Connects a gearmotor to a belt wheel whose axis may lie 0.7 mm off the motor's. x = 0 at the root of the motor's tang.
- Tang: 8 mm wide, 5 mm thick, x 0 to 8.5.
- Wheel: hexagon socket, x 48.5 to 60.5, 10.4 mm across flats at its mouth and 10.15 mm at its floor. Before it, from x 13.5, a bore that narrows from 13 to 12.3 mm.
- Between motor and wheel the part passes an 18.5 mm hole in a wall.
- Torque 2.5 N m, 5 N m at peak, both ways. No side load may reach the gearbox.
- It is put in from the wheel's side, without sight of the tang.
- Pool water. 24,000 a year.

A rigid coupling would turn the 0.7 mm offset into side load on the gearbox. This pin floats: a loose joint at each end, about 50 mm apart, lets it lean by the 0.8° needed.

The shank is a 10 mm hexagon. At 5 N m it sees about 25 MPa on its inscribed circle. The head is 15 mm across and 11.4 mm long, with a socket of 9 × 5.25 mm, 8.4 mm deep, for the tang. About 2.3 mm of steel stands round the socket's corners, and less at the very mouth. A 10.6 mm cone at its mouth finds the tang by feel.

The whole pin is 59.8 mm long, with 0.3 mm spare at each end.

Cutting a blind flat-sided socket 24,000 times a year is slow. Cold heading forms hexagon, head and socket in three blows from 316 steel.

The model, in OpenSCAD:

```openscad
// Drive pin. A floating shaft: the socket in its head takes the gearmotor's tang, the end of its hexagon the drive wheel.
// Each joint lets it lean by a degree, so the motor may stand 0.7 mm off the wheel's axis and still take torque alone.
// Z runs along the pin, from motor to wheel; the root of the tang, x = 0, is at Z = 150.

$fn = 96;
eps = 0.01;

HEX = 10;
PIN_X = [150.4, 210.2];
PIN_HEAD = [15, 11.4];
PIN_SOCKET = [9, 5.25, 8.4];
PIN_LEAD_IN = [10.6, 1.2];

HEX_R = HEX / 2 / cos(30);

start = PIN_X[0];
tip = PIN_X[1];
head_r = PIN_HEAD[0] / 2;
head_l = PIN_HEAD[1];

// A revolve of [radius, height] points about Z.
module turned(points) {
    rotate_extrude() polygon(points);
}

module hex_bar(z0, z1) {
    translate([0, 0, z0]) cylinder(r = HEX_R, h = z1 - z0, $fn = 6);
}

module pin() {
    difference() {
        union() {
            intersection() {
                hex_bar(start, tip);
                turned([[0, start], [HEX_R + 1, start], [HEX_R + 1, tip - 2.5], [HEX_R - 1.5, tip], [0, tip]]);
            }
            turned([[0, start], [head_r - 0.5, start], [head_r, start + 0.5], [head_r, start + head_l], [0, start + head_l]]);
        }

        // socket
        translate([-PIN_SOCKET[0] / 2, -PIN_SOCKET[1] / 2, start - eps])
            cube([PIN_SOCKET[0], PIN_SOCKET[1], PIN_SOCKET[2] + eps]);

        // lead-in
        turned([
            [0, start - eps],
            [PIN_LEAD_IN[0] / 2, start - eps],
            [PIN_LEAD_IN[0] / 2, start],
            [PIN_SOCKET[1] / 2 - 0.1, start + PIN_LEAD_IN[1]],
            [0, start + PIN_LEAD_IN[1]]
        ]);
    }
}

pin();
```
